Closes the top of an upright light tube on a drone's arm and holds a long feeler wire. The tube is 40 mm outside and 36 mm inside. A light strip, 33 mm wide and 1.6 mm thick, stands on the tube's centre plane and ends 2.2 mm below its top edge; it needs steadying there, yet the tube must still lift off it, cap and all, when the strip is changed.

The feeler is 3 mm spring wire. It crosses the tube's axis 11 mm above that edge, in the plane of the strip's width, and reaches 560 mm out. Touched end-on by a wet wall, its tip slides and it bends away at about 6 N. Wire and tube are both bonded in. Rain and spray fall on it. Sixty a year are needed.

The cap joins a round spigot, a slot and a cross hole, so I print it from PA12 powder with no tooling.

A spigot 35.6 mm across goes 10 mm into the tube, with 0.2 mm a side for sealant. A slot 33.6 mm wide and 2 mm thick runs 8 mm up from its lower end. It takes the top of the light strip with 0.2 mm to spare above and on each face. That play alone would let the strip rattle, so a small patch of foam tape, 0.8 mm thick and sticky on one side only, goes on one face of the strip at each top corner before the tube is fitted. The slot leaves it 2 - 1.6 = 0.4 mm, so it is squeezed by half. Sealant in the slot would bond the strip to the cap, and the tube could no longer be lifted off it.

Outside, the cap matches the tube's 40 mm and is 20 mm high, with a 4 mm radius on top to shed water. The hollow inside stops 7 mm above the tube's edge. Above that the cap is solid, so the 3.4 mm hole for the wire, centred at 11 mm, runs through material right across. That gives close to 40 mm of bond, ample for a 6 N push and for the wire's sideways leverage.

CAD program (OpenSCAD, mm):

```openscad
// Beacon cap.

$fn = 96;

play = 0.2;  // a side, where sintered nylon or raw tube makes a fit
amber_d = 40;
amber_wall = 2;
amber_spigot = 10;
beacon_cap_h = 20;
strip_w = 33;
strip_t = 1.6;
strip_slot = 8;
wire_d = 3;
feeler_z = 11;

bore_r = 14;
top_fillet = 4;
eps = 0.01;

// Cap and spigot for the amber tube, as one half section.
module section() {
    r = amber_d / 2 - amber_wall - play;
    steps = $fn / 4;
    polygon(concat(
        [
            [0, feeler_z - 4],
            [bore_r, feeler_z - 4],
            [bore_r, -amber_spigot],
            [r - 1, -amber_spigot],
            [r, 1 - amber_spigot],
            [r, 0],
            [amber_d / 2, 0]
        ],
        [for (i = [0:steps])
            [amber_d / 2 - top_fillet + top_fillet * cos(90 * i / steps),
             beacon_cap_h - top_fillet + top_fillet * sin(90 * i / steps)]],
        [[0, beacon_cap_h]]
    ));
}

// Slot across the spigot for the light strip.
module strip_cut() {
    w = strip_w + 0.6;
    t = strip_t + 2 * play;
    translate([-w / 2, -t / 2, -amber_spigot - eps])
        cube([w, t, strip_slot + eps]);
}

difference() {
    rotate_extrude() section();
    strip_cut();
    translate([0, 0, feeler_z])
        rotate([0, 90, 0])
            cylinder(d = wire_d + 2 * play, h = amber_d + 2 * eps, center = true);
}
```
